Two chair-back posts, 32 mm thick, stand with their axes 161.3 mm either side of the chair's middle at a height of 824 mm, and this rail joins them there. Each post has a socket 14 mm across and 16 deep, its mouth 10.5 mm from the post's axis at the floor of a 20.25 mm housing; the sockets are level and turned 12°, so that the rail leaves each post inward and to the rear. On each socket's axis a 4.5 mm hole runs on to the post's outer side, where a screw's head seats on a flat 1.5 mm deep. The rail supports the sitter's back, at worst 450 N rearward at its middle, and is the handle by which the chair is lifted.

The turned sockets ask for a rail that bows backward, which also suits a sitter's back. Beech rod is steam bent to R500, giving a bow of 21 mm and leaving about 48 mm straight at each end, so the tenons enter squarely.

At 20 mm thick, over 302 mm between shoulders, the worst push gives 450 × 302/4 = 34 N·m, or 43 MPa. The full section enters the housings, so the shoulders share the load with the tenons.

The tenons are 13.9 across and 15 long: 0.1 mm of play for glue, and 1 mm left at the bottom so that the shoulders seat first. A 1 mm chamfer leads them in, and a flat 0.5 mm deep lets out air and glue. Lifting pulls on the joints, so each end has a pilot for a 4 mm screw through the post, biting 25 mm. The rail is painted, tenons bare.

The part in FreeCAD (millimetres):

```python
"""Top rail.

The origin is midway between the shoulders, 824 mm above the floor.
x points to the chair's front, y to its left and z up.
"""

from math import cos, radians, sin, tan
import FreeCAD as App
import Part
from FreeCAD import Vector

GLUE = 0.1  # play of the glued tenons, on the diameter
TENON_CHAMFER = 1
POST_FOOT, POST_KNEE, POST_TOP = Vector(-188, 135, 0), Vector(42, -25, 395), Vector(5, 31, 863)
POST_D = 32
RAIL_Z = 824
RAIL_D, RAIL_BEND, RAIL_SWEEP = 20, 500, 12
RAIL_SHOULDER = 10.5
RAIL_SOCKET_D = 14
RAIL_TENON_L = 15
RAIL_VENT = 0.5  # a flat along each tenon lets air and glue out
RAIL_SCREW_L, RAIL_PILOT_D = 35, 2.8
PILOT_EXTRA, DRILL_POINT = 1, 118
SPOT_DEPTH = 1.5
LEFT, RIGHT = 1, -1


def at_height(point, way, z):
    return point + way * ((z - point.z) / way.z)


POST_RISE, POST_RAKE = POST_KNEE, POST_TOP - POST_KNEE


def post_axis(z):
    """The middle of the left post at a height on one of its straights."""
    return at_height(POST_FOOT + POST_KNEE, POST_RAKE if z > POST_KNEE.z else POST_RISE, z)


sweep_angle = radians(RAIL_SWEEP)
half = post_axis(RAIL_Z).y - RAIL_SHOULDER * cos(sweep_angle)
RAIL_SCREW_GRIP = POST_D / 2 - SPOT_DEPTH + RAIL_SHOULDER - RAIL_TENON_L


def rail_shoulder(side):
    normal = Vector(sin(sweep_angle), side * cos(sweep_angle), 0)
    x_dir = Vector(0, 0, 1)
    return App.Placement(
        Vector(0, side * half, 0),
        App.Rotation(x_dir, normal.cross(x_dir), normal, "ZXY"),
    )


# From the right shoulder to the left
bend_x = -half * tan(sweep_angle) + RAIL_BEND * tan(sweep_angle) * sin(sweep_angle)
bend_y = RAIL_BEND * sin(sweep_angle)
bend_start, bend_end = Vector(bend_x, -bend_y, 0), Vector(bend_x, bend_y, 0)
bend_middle = Vector(bend_x - RAIL_BEND * (1 - cos(sweep_angle)), 0, 0)
path = Part.Wire([
    Part.LineSegment(Vector(0, -half, 0), bend_start).toShape(),
    Part.Arc(bend_start, bend_middle, bend_end).toShape(),
    Part.LineSegment(bend_end, Vector(0, half, 0)).toShape(),
])
profile = Part.Wire([Part.makeCircle(RAIL_D / 2)])
profile.Placement = rail_shoulder(RIGHT)
bar = path.makePipeShell([profile], True, False)

r = (RAIL_SOCKET_D - GLUE) / 2
vent = Part.makeBox(r, 2 * r, RAIL_TENON_L, Vector(r - RAIL_VENT, -r, 0))
tenon = Part.makeCylinder(r, RAIL_TENON_L)
end_edges = [edge for edge in tenon.Edges if edge.BoundBox.ZMin > RAIL_TENON_L / 2]
tenon = tenon.makeChamfer(TENON_CHAMFER, end_edges).cut(vent)

# The pilot hole under a screw that first passes through so much wood.
# It is drilled at assembly, through the fitted piece.
depth = RAIL_SCREW_L - RAIL_SCREW_GRIP + PILOT_EXTRA
point = RAIL_PILOT_D / 2 / tan(radians(DRILL_POINT / 2))
drill = Part.makeCylinder(
    RAIL_PILOT_D / 2, depth + RAIL_PILOT_D, Vector(0, 0, RAIL_TENON_L - depth)
).fuse(
    Part.makeCone(0, RAIL_PILOT_D / 2, point, Vector(0, 0, RAIL_TENON_L - depth - point))
)

shoulders = [rail_shoulder(side).toMatrix() for side in (LEFT, RIGHT)]
for shoulder in shoulders:
    bar = bar.fuse(tenon.transformed(shoulder))
for shoulder in shoulders:
    bar = bar.cut(drill.transformed(shoulder))

result = bar
Part.show(result)
```
